Welding wire of 1.2 mm is pushed to a robot's torch by two driven rolls, each with a free pressure roller opposite. Both rolls are the same, so 4,000 are needed a year.

Heights are from the feeder's floor.

- The roll turns on a bronze bush, 10 × 14 × 25 mm, on a fixed post. A washer closes the post at 25.3 mm.
- The wire passes about 20 mm from the post's axis, at a height of 18 mm.
- The pressure roller is 24 mm across and covers heights 13.8 to 21.8 mm. It presses with 360 N.
- A 32-tooth pinion, module 1 and 20°, drives the roll from 38 mm away. Its teeth cover 0.5 to 11.5 mm.
- The wire must not slip or be crushed, and must not soon wear its track away.

Gear and roll are one piece, so no joint has to carry the torque. The centre distance asks for 2 × 38 − 32 = 44 teeth, 11 mm wide like the pinion's. Above them a plain 40 mm rim, 13 mm wide, meets the pressure roller. The rim is smaller than the 41.5 mm root circle, so the hob can run past it.

The wire lies in a 40° vee, 1.5 mm deep, and stands 0.3 mm proud so that the roller presses on wire, not on rim. The vee wedges it: 360 N becomes 360 / (2 × sin 20°) = 526 N on each flank. It thus grips without a harder squeeze or knurling.

Sliding wire is abrasive, so the roll is 16MnCr5, turned, hobbed and case-hardened. The 14 mm bore is ground for the bush, which at 25 mm is 1 mm longer than the roll.

The part in CadQuery (millimetres):

```python
"""Feed roll. Its gear end lies on z = 0, which is 0.5 mm above the feeder's floor."""

import math
import cadquery as cq

LEAD_IN = 0.5

WIRE_D = 1.2
FRAME_FLOOR = -18  # the feeder's floor, counted from the wire
ROLL_D = 40
MODULE, TEETH, GEAR_HIGH, BACKLASH = 1, 44, 11, 0.08
GEAR_TIP = MODULE * (TEETH + 2)
BUSH_SEAT = 14
ROLL_LENGTH = 24
ROLL_LIFT = 0.5  # the gears run this far off the frame
WIRE_GROOVE_Z = -FRAME_FLOOR - ROLL_LIFT
VEE_ANGLE, VEE_ROOT, WIRE_PROUD = 40, 0.4, 0.3  # the wire wedges in a vee and stands proud of the rim
VEE_SLOPE = math.tan(math.radians(VEE_ANGLE / 2))
VEE_DEPTH = WIRE_D / 2 * (1 + 1 / math.sin(math.radians(VEE_ANGLE / 2))) - WIRE_PROUD - VEE_ROOT / 2 / VEE_SLOPE


def tooth_gaps():
    """The gaps between involute spur teeth of 20 degrees, with a tooth on +x."""
    pitch, pressure = MODULE * TEETH / 2, math.radians(20)
    base, root, top = pitch * math.cos(pressure), pitch - 1.25 * MODULE, GEAR_TIP / 2 + 0.2

    def flank(r, side):
        roll = math.acos(base / r)
        half = (math.pi * MODULE / 2 + BACKLASH) / (2 * pitch) - math.tan(pressure) + pressure + math.tan(roll) - roll
        return r * math.cos(half), side * r * math.sin(half)

    gap = (
        cq.Workplane("XY")
        .moveTo(*flank(root, -1))
        .threePointArc(flank(pitch, -1), flank(top, -1))
        .lineTo(*flank(top, 1))
        .threePointArc(flank(pitch, 1), flank(root, 1))
        .close()
        .extrude(GEAR_HIGH)
        .val()
    )
    return cq.Workplane("XY").polarArray(0, 180 / TEETH, 360, TEETH).eachpoint(lambda loc: gap.moved(loc))


# the turned blank, with a lead-in on each square outer edge
roll = (
    cq.Workplane("XY")
    .circle(GEAR_TIP / 2)
    .extrude(GEAR_HIGH)
    .faces(">Z")
    .edges()
    .chamfer(LEAD_IN)
    .union(cq.Workplane("XY").circle(ROLL_D / 2).extrude(ROLL_LENGTH))
    .faces(">Z")
    .workplane()
    .hole(BUSH_SEAT)
    .faces("<Z or >Z")
    .edges()
    .chamfer(LEAD_IN)
)

# the wire groove
flank = [(ROLL_D / 2 - VEE_DEPTH + rise, VEE_ROOT / 2 + rise * VEE_SLOPE) for rise in (0, 2)]
groove = (
    cq.Workplane("XZ", origin=(0, 0, WIRE_GROOVE_Z))
    .polyline(flank + [(u, -v) for u, v in flank[::-1]])
    .close()
    .revolve(360, (0, 0, 0), (0, 1, 0))
)

result = roll.cut(groove).cut(tooth_gaps())
```
